A 750 W servo motor stands shaft down on two rails in a robot's base, and this part carries it and lets it slide 3 mm each way to tension a belt that pulls with up to 300 N. With the motor's axis as origin and x toward the driven wheel, the rails are 14 mm wide at y ±56 and have M5 threads in their tops at x −12 and 32, and lugs from x 48 on; an M4 set screw in each lug, 3 mm above the rail's top, pushes the part away from the wheel. The motor has a 70 mm pilot, 3 mm long, and M5 clearance holes on a 90 mm circle at 45° to x; yearly need is 150.

The part is flat, so I laser cut it from 6 mm S235, tap it and zinc plate it. Six millimetres puts the set screws on the middle of its edge and gives the motor's M5 screws about six turns of thread in steel, with no nuts to hold underneath.

It measures 84 × 128 mm. The front edge at x 42 stays 3 mm short of the lugs even when the motor is slid fully toward the wheel. The 70.4 mm hole takes the motor's pilot with a little play.

Four slots, 5.5 wide with 6 mm between their end centres, sit over the rail threads and give the 3 mm each way. Once tensioned, four M5 screws at about 5 kN hold 4 × 5,000 × 0.15 = 3,000 N by friction, ten times the belt's pull, so the set screws only adjust.

The model, in FreeCAD:

```python
"""Shoulder motor plate."""

import math
import FreeCAD as App
import Part
from FreeCAD import Vector

CLEARANCE = {5: 5.5}


def circle(d, count, start=0, x=0):
    angles = [math.radians(start + 360 * k / count) for k in range(count)]
    return [(x + d / 2 * math.cos(a), d / 2 * math.sin(a)) for a in angles]


def both(*points):
    """Each point and its mirror image across the plane y = 0."""
    return [(x, side * y) for x, y in points for side in (1, -1)]


TAKE_UP = 3  # every tensioned axis slides so far each way
BIG_MOTOR = {"pilot": 70, "pcd": 90}  # 750 W servo


def motor_points(motor, x=0):
    return circle(motor["pcd"], 4, 45, x)


RAIL_CLAMP = 22
MOUNT_T, MOUNT_PLAY = 6, 0.4
BIG_MOUNT = {"motor": BIG_MOTOR, "half": 42, "width": 128, "rail_y": 56, "rail_x": 10}


def rail_points(mount, x, along):
    return both(*[(x + mount["rail_x"] + dx, mount["rail_y"]) for dx in along])


def clamp_points(mount, x=0):
    return rail_points(mount, x, (-RAIL_CLAMP, RAIL_CLAMP))


def mount_holes(mount):
    return [Part.makeCylinder(5 / 2, MOUNT_T, Vector(x, y, 0)) for x, y in motor_points(mount["motor"])]


def slot(x, y, separation, width, height):
    """Upright slot along x, centred on (x, y)."""
    c, r = separation / 2, width / 2
    wire = Part.Wire([
        Part.LineSegment(Vector(x - c, y - r, 0), Vector(x + c, y - r, 0)).toShape(),
        Part.Arc(Vector(x + c, y - r, 0), Vector(x + c + r, y, 0), Vector(x + c, y + r, 0)).toShape(),
        Part.LineSegment(Vector(x + c, y + r, 0), Vector(x - c, y + r, 0)).toShape(),
        Part.Arc(Vector(x - c, y + r, 0), Vector(x - c - r, y, 0), Vector(x - c, y - r, 0)).toShape(),
    ])
    return Part.Face(wire).extrude(Vector(0, 0, height))


mount = BIG_MOUNT

plate = Part.makeBox(2 * mount["half"], mount["width"], MOUNT_T, Vector(-mount["half"], -mount["width"] / 2, 0))
corners = [e for e in plate.Edges if abs(e.CenterOfMass.z - MOUNT_T / 2) < 0.01]
plate = plate.makeFillet(3, corners)

cuts = [Part.makeCylinder((mount["motor"]["pilot"] + MOUNT_PLAY) / 2, MOUNT_T)]
cuts += [slot(x, y, 2 * TAKE_UP, CLEARANCE[5], MOUNT_T) for x, y in clamp_points(mount)]
cuts += mount_holes(mount)
plate = plate.cut(cuts)

result = plate
Part.show(result)
```
